Cargo of up to 400 kg stands on this top surface of a vehicle's load deck, out in the weather, and hands and straps run over its edges. It lies on a welded steel tube frame, 1,000 mm across (x) and 1,440 mm long (y), whose tubes have 3 mm corner radii and leave open fields, the largest 554 × 320 mm. Straps 35 mm wide must pass down through it and round the side tubes, whose inner faces are at x ±460, at y 320 and −460 from the deck's middle; inboard of them, lengthwise tubes have their outer faces at x ±317, and the nearest cross tubes end at y 240 and −380. Thirty are made a year.

The frame carries the load, and the sheet only has to bridge its fields. Spread evenly, 400 kg is 2.7 kPa, so 1.5 mm S235 is enough and keeps the deck light. It welds straight to the steel tubes.

The sheet is 994 × 1,434 mm, 3 mm short of the frame all round. Its edge then lies where the tubes' flat tops begin, which leaves a corner for the weld.

Four slots of 36 × 130 mm sit 7 mm inboard of the side tubes. Each has room for three straps side by side and stays 15 mm clear of the nearest cross tube.

A laser leaves sharp edges that would cut webbing and hands. The slots are broken by 0.5 mm on both faces. The outline is broken only on top; underneath it stays square, because it lies on the frame.

The model, in CadQuery:

```python
"""Deck sheet."""

import cadquery as cq

EDGE_BREAK = 0.5  # on the cut edges that a hand or a strap meets
TUBE_R = 3
DECK_W = 1000
DECK_A = -650
DECK_B = 790
DECK_T = 1.5
DECK_L = DECK_B - DECK_A
DECK_Y = (DECK_A + DECK_B) / 2
SLOT_X, SLOT_Y, SLOT_L, SLOT_W = 435, 390, 130, 36


def deck_sheet_blank():
    slots = (
        cq.Workplane("XY")
        .center(0, -DECK_Y)
        .rarray(2 * SLOT_X, 2 * SLOT_Y, 2, 2)
        .rect(SLOT_W, SLOT_L)
        .extrude(DECK_T)
        .edges("|Z")
        .fillet(8)
    )
    return (
        cq.Workplane("XY")
        .box(DECK_W - 2 * TUBE_R, DECK_L - 2 * TUBE_R, DECK_T, centered=(True, True, False))
        .edges("|Z")
        .fillet(3)
        .cut(slots)  # straps pass round the edge tube
    )


blank = deck_sheet_blank()

# the lower outline stays sharp
slot_area = cq.selectors.BoxSelector(
    (-SLOT_X - SLOT_W, -DECK_Y - SLOT_Y - SLOT_L, -1),
    (SLOT_X + SLOT_W, -DECK_Y + SLOT_Y + SLOT_L, 1),
)
lower_rims = blank.faces("<Z").edges(slot_area)

result = blank.faces(">Z").edges().add(lower_rims).chamfer(EDGE_BREAK)
```
